This small stem opens and shuts an adhesive nozzle. It is pulled up to shut, which draws the last drop back, and is thrown away with the valve. Heights are from the seat.

- Seat: edge of a 2.1 mm bore, with a 3.4 mm nozzle below it that ends at -7.
- Open position: sealing face 1.85 below the seat.
- Above: an O-ring of 1.2 bore and 1 cord, then a guide tube of 1.4 bore.
- Top: a ferrule 6.6 long is crimped on flush with the end; its middle stands at 33.0 when open.
- Pull: 24 N on the seat, against 40 bar in the bore.
- 200 a year, plus replacements.

A long thin stem with a small head wastes most of the bar if it is turned from solid. I head it from 1.2 mm stainless 304 wire and turn the head to size.

The stem stays at the wire's own 1.2 mm, which suits the O-ring and the guide. The 24 N pull gives 24 / 1.13 = 21 MPa.

The head is 2.6 mm across. That overlaps the seat by 0.25 mm all round and leaves 0.4 mm to the nozzle's wall. The ring of flow past it is 3.8 mm², more than the 2.3 mm² round the stem in the seat's bore, so the head does not throttle the nozzle. It is 0.8 mm thick, with a 0.4 mm chamfer below.

Length follows from the ferrule: 33.0 + 3.3 + 1.85 + 0.8 = 38.95 mm. The top is chamfered at 0.2 mm to enter the ferrule.

The model, in FreeCAD:

```python
"""Poppet. Its mushroom head is pulled up against the seat to shut.

z = 0 is the underside of the head, 2.65 below the seat when open; the _Y heights count from 6.5 below the seat.
"""

import FreeCAD as App
import Part
from FreeCAD import Vector

STROKE = 2.35
CLAMP_Y = 39.5
OVERTRAVEL = 0.5
FERRULE_L = 6.6
POPPET_D = 1.2
MUSHROOM_D = 2.6
MUSHROOM_H = 0.8
SEAT_Y = 6.5
POPPET_Y = SEAT_Y - (STROKE - OVERTRAVEL) - MUSHROOM_H
POPPET_L = CLAMP_Y + FERRULE_L / 2 - POPPET_Y


def half_section(*corners):
    """The face of a turned piece through the corners (diameter, z), or (diameter, z, chamfer)."""
    spots, points = [Vector(corner[0] / 2, 0, corner[1]) for corner in corners], []
    for k, (corner, spot) in enumerate(zip(corners, spots)):
        neighbours = (spots[k - 1], spots[(k + 1) % len(spots)])
        points += [spot + (other - spot).normalize() * corner[2] for other in neighbours] if len(corner) == 3 else [spot]
    return Part.Face(Part.makePolygon(points + [points[0]]))


poppet = half_section((0, 0), (MUSHROOM_D, 0, 0.4), (MUSHROOM_D, MUSHROOM_H), (POPPET_D, MUSHROOM_H), (POPPET_D, POPPET_L, 0.2), (0, POPPET_L)).revolve(Vector(0, 0, 0), Vector(0, 0, 1), 360)

result = poppet
Part.show(result)
```
